- This is the fixed post inside a robot's swing table. It holds the arm up and leads the table's cables out.
- Heights are from its lower end.
- It stands between two flat rings, 312 mm apart, both Ø364 with a Ø240 bore.
- A cable tray with a 278 mm hole turns round it from 150 mm up.
- Two cable bushes for Ø25 holes sit at 170 mm, at 45° and 225°. Two cable clamps with M6 studs sit at the same height, at 66° and 246°.
- Inside, 220 mm must stay clear for hoses and cables.
- Load at the foot: 5,000 N·m tilting and 2,000 N·m twisting at peak.
- Yearly need: 100.

Bending, twist and a wide cable way all ask for a large thin tube. The turning tray limits it to less than Ø278, so it is Ø273, which leaves 2.5 mm all round.

With a 6 mm wall the section modulus is about 329,000 mm³, so 5,000 N·m gives 15 MPa. Even tripled at the edge of a hole, that is far below yield. The wall also gives the M6 clamp studs one diameter of thread, without welded nuts.

At a hundred a year it is laser-cut from S235 plate, rolled and seam-welded. The four holes are drilled after rolling, since rolling would pull them oval. The bushes and clamps sit at one height, 21° apart, so each cable leaves its bush and is gripped before it begins to roll on the tray.

The model, in CadQuery:

```python
"""Inner column. z is the height above the floor; the column's lower end is at z = 650."""

import cadquery as cq

FACING, SPIGOT = 2, 3  # what is milled off welded flanges, and off the slewing ring's seat round its spigot
LOOP_CLAMP_AT = (125, -45)
PLATE = 25
SHELL = 6
DECK_Z, DECK = 600, 15
DECK_TOP = DECK_Z + DECK
INNER_D, INNER_TOP = 273, 962
LOOP_EXIT = 45
LOOP_START = 66
COLUMN_FOOT = 15 - FACING
RING_Z = DECK_TOP + PLATE - SPIGOT
BEAM = (150, 200)
BEAM_TOP = 965
BEAM_Z = BEAM_TOP - BEAM[1] / 2
JUNCTION_HOLE = 25

LOOP_Z = BEAM_Z + LOOP_CLAMP_AT[1]
COLUMN_Z = RING_Z + COLUMN_FOOT

part = (
    cq.Workplane("XY", origin=(0, 0, COLUMN_Z))
    .circle(INNER_D / 2)
    .circle(INNER_D / 2 - SHELL)
    .extrude(INNER_TOP - COLUMN_Z)
)

# each drill passes through both walls
for d, angle in ((JUNCTION_HOLE, LOOP_EXIT), (6, LOOP_START)):
    drill = (
        cq.Workplane("YZ", origin=(0, 0, LOOP_Z))
        .circle(d / 2)
        .extrude(INNER_D / 2 + 1, both=True)
        .rotate((0, 0, 0), (0, 0, 1), angle)
    )
    part = part.cut(drill)

result = part
```
